Two large wheels carry the back of a 350 g toy robot, and lamps fixed to the body must shine out through them while they turn. It rolls on hard floors. A child leaning on it puts 25 N on each wheel.

Datum: the axle's line; z outward from a plane 32.5 from the toy's centre (mm).
- Axle: steel, 2.5 across, 30.5 above the floor, its end at z 12. It must turn with the wheel, and its length must set the wheel's place.
- Body wall at z -1.7.
- Lamps: up to z 4.4, 14 to 18 from the axis; their board: up to z -0.8, no nearer than 6 to the axis. A screw head reaches z 1, 10 to 15 from the axis.
- Fender lip: 32.2 from the axis.
- A smoked dome 42 across sits in the outer face, its skirt ending at z 13.9. Three snap arms, 4.5 wide and 120° apart, reach in to z 11.4 and catch 0.45 behind an edge at z 13.9.
- Quantity: 200,000 a year.

The lamps decide the form: a cup, open toward the body, with spokes instead of a disc. I mould it in ABS, 1.6 thick at the rim. Cavity and core shut off on each other between the spokes.

The tread is 60 across with 64 ribs standing 0.5 proud, which brings it to the 30.5 radius and leaves 1.7 to the fender.

Six spokes, 1.3 thick, end at z 5.6 over the lamps, 1.2 clear of them. They deepen to z 1 at the hub, where a side knock bends them most.

The hub's bore is blind. It guides the axle first, then grips it from z 7.4 to 12 in a 2.46 bore. That stretches the ABS 0.04/2.5 = 1.6 %. The axle bottoms at z 12, which leaves the hub 0.5 off the body wall.

A sleeve 1.3 thick runs down to z 13.9. The dome rests on the spokes there, and its arms catch under the sleeve's edge.

CAD program (FreeCAD, mm):

```python
"""Rear wheel."""

import math
import FreeCAD as App
import Part
from FreeCAD import Vector

WALL = 1.6
LEAST_DRAFT = 0.6
FAR = 200  # reach of a cutting sketch
AXLE_Z = 30.5
WHEEL_R = 30
WHEEL_W = 19.5
TREAD_RIBS, TREAD_W, TREAD_L = 64, 1.3, 13.5
LIP_R, LIP_Z, SPOKE_Z, HUB_END = 21.15, 16.6, 13.9, -1.2
SLEEVE_T = 1.3  # a sleeve carries the lip down to the spokes: its mouth clears the dome's gate, and the dome catches under it
SPOKES, SPOKE_T, SPOKE_FOOT = 6, 1.3, [(3, 1), (9.5, 5.6)]  # foot: radius and z of the edge that clears the lamps
WHEEL_HUB_D, WHEEL_GRIP = 6, (7.4, 12)  # the part of the blind bore that grips the axle
RIM_MIDDLE = [(LIP_R + SLEEVE_T / 2, SPOKE_Z), (LIP_R + SLEEVE_T / 2, LIP_Z + 0.5), (25, 18.6), (27.6, 17.1), (29, SPOKE_Z)]  # where the spokes end
REAR_AXLE_D = 2.5


def tan(degrees):
    return math.tan(math.radians(degrees))


def post(d, root, tip, draft):
    """A round post or hole along Z, d across at its tip and wider at its root."""
    length = abs(tip - root)
    return Part.makeCone(d / 2 + length * tan(draft), d / 2, length, Vector(0, 0, root), Vector(0, 0, tip - root))


def cored(shape, d, mouth, end, lead=0.3):
    """Cut a deep hole with draft along Z; it is d across 2 mm inside its mouth."""
    shape = shape.cut(post(d - 2 * (abs(end - mouth) - 2) * tan(LEAST_DRAFT), mouth, end, LEAST_DRAFT))
    return shape.cut(post(d, mouth, mouth + math.copysign(lead, end - mouth), 40))


def flat(z, x, y, grow=0.0):
    """A rectangle at height z between the bounds x and y."""
    x0, x1 = x[0] - grow, x[1] + grow
    y0, y1 = y[0] - grow, y[1] + grow
    return Part.makePolygon([Vector(x0, y0, z), Vector(x1, y0, z), Vector(x1, y1, z), Vector(x0, y1, z), Vector(x0, y0, z)])


def joined(*wires):
    """The solid ruled from wire to wire."""
    return Part.makeLoft(list(wires), True, True)


def block(x, y, root, tip, draft):
    """A block with the bounds x and y at its tip, wider at its root."""
    return joined(flat(root, x, y, abs(tip - root) * tan(draft)), flat(tip, x, y))


def both(half):
    return -half, half


def side(points):
    """The points (x, z) on the XZ plane."""
    return [Vector(x, 0, z) for x, z in points]


def line(*points):
    return Part.makePolygon(side(points)).Edges


def arc(*points):
    return [Part.Arc(*side(points)).toShape()]


def across(points, y0=-FAR, y1=FAR):
    """A side outline (x, z) drawn out from y0 to y1."""
    outline = [Vector(x, y0, z) for x, z in points]
    return Part.Face(Part.makePolygon(outline + outline[:1])).extrude(Vector(0, y1 - y0, 0))


def around(shape, count):
    """Copies of the shape evenly spaced about Z."""
    return [shape.rotated(Vector(0, 0, 0), Vector(0, 0, 1), i * 360 / count) for i in range(count)]


profile = Part.Wire(
    line((WHEEL_R - 1.8, TREAD_L), (WHEEL_R - WALL, 0), (WHEEL_R, 0), (WHEEL_R - 0.2, TREAD_L))
    + arc((WHEEL_R - 0.2, TREAD_L), (28.2, 17.6), (25, WHEEL_W))
    + arc((25, WHEEL_W), (23.8, 19.2), (22.8, 18.4))
    + line((22.8, 18.4), (22.4, 19), (21.6, 19), (21.5, LIP_Z), (LIP_R, SPOKE_Z), (LIP_R + SLEEVE_T, SPOKE_Z), (22.8, LIP_Z), (24.8, 17.8))
    + arc((24.8, 17.8), (26.9, 16.5), (WHEEL_R - 1.8, TREAD_L))
)
rim = Part.Face(profile).revolve(Vector(0, 0, 0), Vector(0, 0, 1), 360)

rib = joined(*(flat(z, (WHEEL_R - 0.8, r), both(w / 2)) for z, r, w in [(0, AXLE_Z, TREAD_W), (TREAD_L + 0.5, AXLE_Z - 0.2, TREAD_W - 0.3)]))

(hub_r, hub_z), (_, foot_z) = SPOKE_FOOT
spoke = block((2, WHEEL_R - 1), both(SPOKE_T / 2), WHEEL_W, hub_z, LEAST_DRAFT)  # starts inside the hub
spoke = spoke.cut(across([(hub_r, 0), *SPOKE_FOOT, (35, foot_z), (35, 0)]))
spoke = spoke.cut(across([(-1, SPOKE_Z), *RIM_MIDDLE, (35, SPOKE_Z), (35, 20), (-1, 20)]))

hub = post(WHEEL_HUB_D, SPOKE_Z, HUB_END, LEAST_DRAFT)
hub = cored(hub, REAR_AXLE_D + 0.16, HUB_END, WHEEL_GRIP[0])
hub = hub.cut(Part.makeCylinder((REAR_AXLE_D - 0.04) / 2, WHEEL_GRIP[1] - WHEEL_GRIP[0], Vector(0, 0, WHEEL_GRIP[0])))

wheel = rim.multiFuse(around(rib, TREAD_RIBS) + around(spoke, SPOKES) + [hub]).removeSplitter()

result = wheel
Part.show(result)
```
